Two legs carry a tester's bridge along 16 mm rails. Datum: rail axis at mid-leg; x outward, y along the rail to the rear, z up (mm). The left leg's surroundings are the mirror image of these, without the two switches and the rack's pins.

- Tray underside: z 223. A 5 mm steel plate will be welded inside the top.
- Two bush blocks, M4: end faces y ±108 (x −7.5, 5.5; z 21); inner faces x −18 (y ±79.5, ±99.5; z 36).
- Rack, 15 square, through the leg at z −40.5; 3 mm pins reach z −26.
- Pinion axle, M5: y −44, z −60, adjustable ±1; its pulley is 41 across.
- Cover spacers, M4: y ±89.5, z 188.
- Row switch, M4: y 0 and 12, z −14, adjustable ±1.5. Home switch, M8: rear, x −3, z −58.
- Fixed frame: inboard of x −24.

Load: 115 N down, and 50 N sideways at the top while the leg can rock on its rail. Warm, damp air. 240 a year.

I fold a channel that opens outward, so that bushes, pinion and belt can be fitted from the side. It is 220 mm along the rail, 55 mm deep and 309 mm high. The lower edge is at z −86, below the pulley.

The sideways push makes 50 × 223 = 11,150 N mm at the top. This section in 2 mm sheet has a modulus of about 3,500 mm³, so the stress is only 3 MPa. The stiffness depends on the welded top, and DC01 steel folds cleanly and welds to that plate.

The web's outer face is at x −20, 4 mm from the frame. Both flanges have a 19 mm rail hole and a rack window with 2 mm of play, notched upward for the pins. Upright slots set the pinion's mesh, and level ones set the row switch. The axle slots come in a pair at y ±44, so one piece serves both sides. Hand-reached edges are broken before powder coating.

The part in OpenSCAD (millimetres):

```openscad
// Leg. A channel that opens outward, about the rail's axis. The same piece serves both sides.

$fn = 96;
eps = 0.01;

SIDES = [1, -1];
CLEAR_4 = 4.5;
CLEAR_5 = 5.5;
WIDE_4 = 4.8;  // wide where a bend lies between the holes
RAIL_X = 308;
RAIL_Z = 204;
RAIL_D = 16;
RACK = 15;
RACK_Z = 163.5;
MODULE = 1.5;
PINION_TEETH = 18;
MESH_SET = 1;
RACK_PITCH_LINE = -RACK / 2 + MODULE;
DRIVE_Y = -44;  // the pinion's axle, ahead of mid-leg
PINION_Z = RACK_Z + RACK_PITCH_LINE - MODULE * PINION_TEETH / 2;
FLAG_UP = 7;
FLAG_WAY = 8;
LEG_X = 288;
LEG_W = 55;
LEG_D = 220;
LEG_T = 2;
LEG_LOW = 118;
HOOD_Z = 427;
BLOCK_L = 37;
BLOCK_Y = LEG_D / 2 - LEG_T - BLOCK_L / 2;
BLOCK_FRONT_HOLES = [for (x = [-7.5, 5.5]) [x, 21]];  // x, z
BLOCK_WEB_HOLES = [for (y = [-10, 10]) [y, 36]];  // y, z
LEG_SPACER_Z = 392;
ROW_SWITCH_AT = [305, 146];  // the home switch's x and z in the machine's axes, where the rail lies at RAIL_X and RAIL_Z
FORK_HOLE_Y = 6;
FORK_BLOCK_H = 8;
FORK_Z = 186;
FORK_SET = 1.5;
FORK_BLOCK_HOLES = [for (s = SIDES) [FORK_HOLE_Y + s * 6, FORK_BLOCK_H / 2]];  // y, z
SWITCH_D = 8;

web = LEG_X - RAIL_X;
y = LEG_D / 2;
top = HOOD_Z - RAIL_Z;
low = LEG_LOW - RAIL_Z;

// A rectangle from x = from to x = to, with its two corners at the low x rounded.
module bay(from, to, half, r) {
    hull() {
        for (s = SIDES)
            translate([from + r, s * (half - r)]) circle(r);
        translate([to - 1, -half]) square([1, 2 * half]);
    }
}

// The section of the bent sheet.
module section() {
    difference() {
        bay(web, web + LEG_W, y, 2 * LEG_T);
        bay(web + LEG_T, web + LEG_W + eps, y - LEG_T, LEG_T);
    }
}

module slot(length, d) {
    hull()
        for (s = SIDES)
            translate([s * (length - d) / 2, 0]) circle(d = d);
}

module window(w, h, r) {
    offset(r) square([w - 2 * r, h - 2 * r], center = true);
}

// Cuts a drawing in x and z through both flanges.
module through_flanges() {
    rotate([90, 0, 0])
        linear_extrude(LEG_D + 2 * eps, center = true) children();
}

// Cuts a drawing in y and z through the web.
module through_web() {
    translate([web - eps, 0, 0]) rotate([90, 0, 90])
        linear_extrude(LEG_T + 2 * eps) children();
}

difference() {
    translate([0, 0, low]) linear_extrude(top - low) section();

    through_flanges() {
        circle(d = RAIL_D + 3);
        for (p = BLOCK_FRONT_HOLES)
            translate(p) circle(d = WIDE_4);
        translate([0, RACK_Z - RAIL_Z]) window(RACK + 4, RACK + 4, 1.5);
        translate([0, RACK_Z - RAIL_Z + FLAG_UP]) window(FLAG_WAY, RACK + 4, 1.5);
    }

    through_web() {
        for (s = SIDES) {
            translate([s * BLOCK_Y, 0])
                for (p = concat(BLOCK_WEB_HOLES, [[0, LEG_SPACER_Z - RAIL_Z]]))
                    translate(p) circle(d = WIDE_4);
            translate([s * DRIVE_Y, PINION_Z - RAIL_Z])
                rotate(90) slot(CLEAR_5 + 2 * MESH_SET, CLEAR_5);
        }
        for (p = FORK_BLOCK_HOLES)
            translate([p[0], FORK_Z + p[1] - RAIL_Z])
                slot(CLEAR_4 + 2 * FORK_SET, CLEAR_4);
    }

    // the home switch, in one flange only
    translate([ROW_SWITCH_AT[0] - RAIL_X, y + eps, ROW_SWITCH_AT[1] - RAIL_Z])
        rotate([90, 0, 0]) cylinder(d = SWITCH_D + 0.3, h = LEG_T + 2 * eps);
}
```
